Two of these stand face to face on a servo motor's shaft, and each carries one row of six magnets. The second row must sit 10 degrees round from the first, to cancel cogging. Datum: the face where the two meet.

Interfaces:
- Shaft seat 13.025 mm, gripping at least 16 mm of each core's length.
- Magnets: arcs with a 22.06 mm inner diameter, 10 mm wide with parallel sides, 18.5 mm long, evenly spaced and bonded.
- At the far end, a balance ring 2 mm thick with an 18.06 mm bore. The magnets go in after it and need 0.2 mm of play.

Duty:
- 1.05 N m peak each, 12,000 rpm.
- The core must carry the magnets' flux.

Quantity: 12,000 a year, preferably one shape for both places.

One shape for both places works if it locks to its own copy. The mating face has a dog 3 mm wide and 1 mm high, and a notch 0.1 mm wider. Both are shifted by 5 degrees, so two cores face to face engage with their magnet rows 10 degrees apart.

Ribs, dog and notch would be slow to cut. Pressed from iron powder and sintered, they come with the part, and the steel carries flux. The bore is then sized to 13.00 mm, with a chamfer at each end, for a 0.025 mm press fit. Even 10 MPa of pressure and a friction of 0.1 would hold 10 x 0.1 x π x 13² / 2 x 16 = 4.2 N m.

The 22 mm body is 18.7 mm long, the magnets' length plus their play. Six ribs, 1.1 mm wide and 0.7 high, space the magnets. Beyond the body a 2 mm step of 18 mm diameter seats the balance ring.

The part in CadQuery (millimetres):

```python
"""Rotor core. Carries one row of magnets between its ribs. Two stand face to face, each with its dog in the other's notch."""

import math
import cadquery as cq

LEAD_IN = 0.3
SLOTS = 9
SEAT_D = 13
POLES = 6
MAGNET_L = 18.5
SKEW = 180 / math.lcm(SLOTS, POLES)  # between the two rows of magnets: half a period of the cogging
CORE_D = 22
RING_SEAT_D = 18
RING_T = 2
CORE_RIB_W, CORE_RIB_H = 1.1, 0.7  # space the magnets
DOG_W, DOG_H, DOG_PLAY, DOG_DRAFT = 3, 1, 0.05, 10  # set the skew between the two cores
MAGNET_PLAY = 0.2  # along the axis, for each row: the magnets go in between the balance rings
ROW_L = MAGNET_L + MAGNET_PLAY
CORE_L = ROW_L + RING_T


def rotor_core_compact(bore):
    """The rotor core as it is pressed and sintered."""
    middle, wall = (CORE_D + SEAT_D) / 4, (CORE_D - SEAT_D) / 2
    ribs = (
        cq.Workplane("XY")
        .polarArray(CORE_D / 2, 180 / POLES, 360, POLES)
        .rect(2 * CORE_RIB_H, CORE_RIB_W)
        .extrude(ROW_L)
        .edges("|Z")
        .fillet(0.3)
    )
    dog = (
        cq.Workplane("XY")
        .center(middle, 0)
        .rect(wall - 1.6, DOG_W)
        .extrude(DOG_H, taper=DOG_DRAFT)
        .mirror("XY")
        .rotate((0, 0, 0), (0, 0, 1), 360 / POLES - SKEW / 2)
    )
    notch = (
        cq.Workplane("XY")
        .center(middle, 0)
        .rect(wall + 2, DOG_W + 2 * DOG_PLAY)
        .extrude(DOG_H + 0.2, taper=DOG_DRAFT)
        .rotate((0, 0, 0), (0, 0, 1), -360 / POLES - SKEW / 2)
    )
    return (
        cq.Workplane("XY")
        .circle(CORE_D / 2)
        .extrude(ROW_L)
        .union(ribs)
        .union(cq.Workplane("XY").circle(RING_SEAT_D / 2).extrude(CORE_L))
        .cut(cq.Workplane("XY").circle(bore / 2).extrude(CORE_L))
        .union(dog)
        .cut(notch)
    )


compact, r = rotor_core_compact(SEAT_D), SEAT_D / 2
result = compact.cut(
    cq.Workplane(obj=cq.Solid.makeCone(r + LEAD_IN, r - LEAD_IN, 2 * LEAD_IN))
).cut(
    cq.Workplane(obj=cq.Solid.makeCone(r - LEAD_IN, r + LEAD_IN, 2 * LEAD_IN))
    .translate((0, 0, CORE_L - 2 * LEAD_IN))
)
```
